Hydrogen at 17 bar absolute leaves this part as a jet, which drags spent gas along into a diffuser. It must pass at least 4.2 g/s. Take the ejector housing's inlet face as datum.

The housing is bored 24 mm for the first 8 mm, then 22 mm. Spent gas rises through a 16 mm port centred at 19 mm. The diffuser's mouth, 17 mm across, begins at 28 mm and narrows to an 8 mm throat at 38 mm. A flat valve block is bolted against the datum face. Its 6 mm supply passage opens on the axis, slanted by 28°. High-pressure gas must escape neither outward nor into the suction side. The spent gas is warm and wet. One per engine, 300 a year.

The flow sets the hole. Choked hydrogen at 17 bar ideally passes about 1.05 g/s per mm², and a long hole with a sharp entry lets through some 84% of that. A 2.4 mm jet, with 4.5 mm², would thus give only 4.0 g/s and miss the required flow by 0.2 g/s. So the hole is 2.6 mm: its 5.3 mm² give 4.7 g/s, and 0.5 mm of wall is left at the tip. The jet is 15 mm long, behind an 8 mm bore that covers the slanted passage's mouth of 6 × 6.8 mm.

A flange 23.96 mm across and 8 mm thick fills the seat and rests on the step to 22 mm. Pressure pushes it there with at most 1.6 × 452 = 720 N. A rebate 1.6 mm deep in the flange's front edge holds a 2 mm O-ring against the valve block and the bore, so one ring closes both ways out.

The body is only 11 mm across, to leave 5.5 mm all round for spent gas. It tapers to 3.6 mm at its tip, which ends at 32 mm, inside the diffuser's mouth and 6 mm before the throat. Everything is round, so it is turned and drilled from both ends, in 316L against the wet gas.

The model, in build123d:

```python
"""Nozzle."""

from build123d import *

Z = Vector(0, 0, 1)
ORIGIN = (0, 0, 0)
NOZZLE_SEAT = 24
NOZZLE_FLANGE = 8
GROOVE_DEPTH = 1.6


def turned(profile, at=ORIGIN, way=Z, mode=Mode.ADD):
    """A profile of (radius, height) or (radius, height, corner radius), revolved about the way."""
    frame = Plane(origin=at, z_dir=way)
    with BuildSketch(Plane(origin=at, x_dir=frame.x_dir, z_dir=-frame.y_dir)) as half:
        with BuildLine():
            Polyline([p[:2] for p in profile], close=True)
        make_face()
        for r, h, radius in (p for p in profile if len(p) > 2 and p[2]):
            fillet(half.vertices().sort_by_distance((r, h))[0], radius)
    revolve(half.sketch, Axis(at, way), mode=mode)


def make_turned(profile, way=Z):
    with BuildPart() as piece:
        turned(profile, way=way)
    return piece.part


JET_D = 2.6  # passes 4.7 g/s at 17 bar, with the loss at its sharp entry
NOZZLE_BORE = 8
NOZZLE_BORE_L = 16
NOZZLE_L = 32
NOZZLE_FOOT = [(9.4, 0), (9.4, GROOVE_DEPTH), (NOZZLE_SEAT / 2 - 0.02, GROOVE_DEPTH), (NOZZLE_SEAT / 2 - 0.02, NOZZLE_FLANGE)]
NOZZLE_TIP = [(1.8, NOZZLE_L), (5.5, 20), (5.5, NOZZLE_FLANGE)]

passage = [(JET_D / 2, NOZZLE_L), (JET_D / 2, NOZZLE_BORE_L + 1), (NOZZLE_BORE / 2, NOZZLE_BORE_L), (NOZZLE_BORE / 2, 0)]

result = make_turned([*NOZZLE_FOOT, *NOZZLE_TIP[::-1], *passage])
```
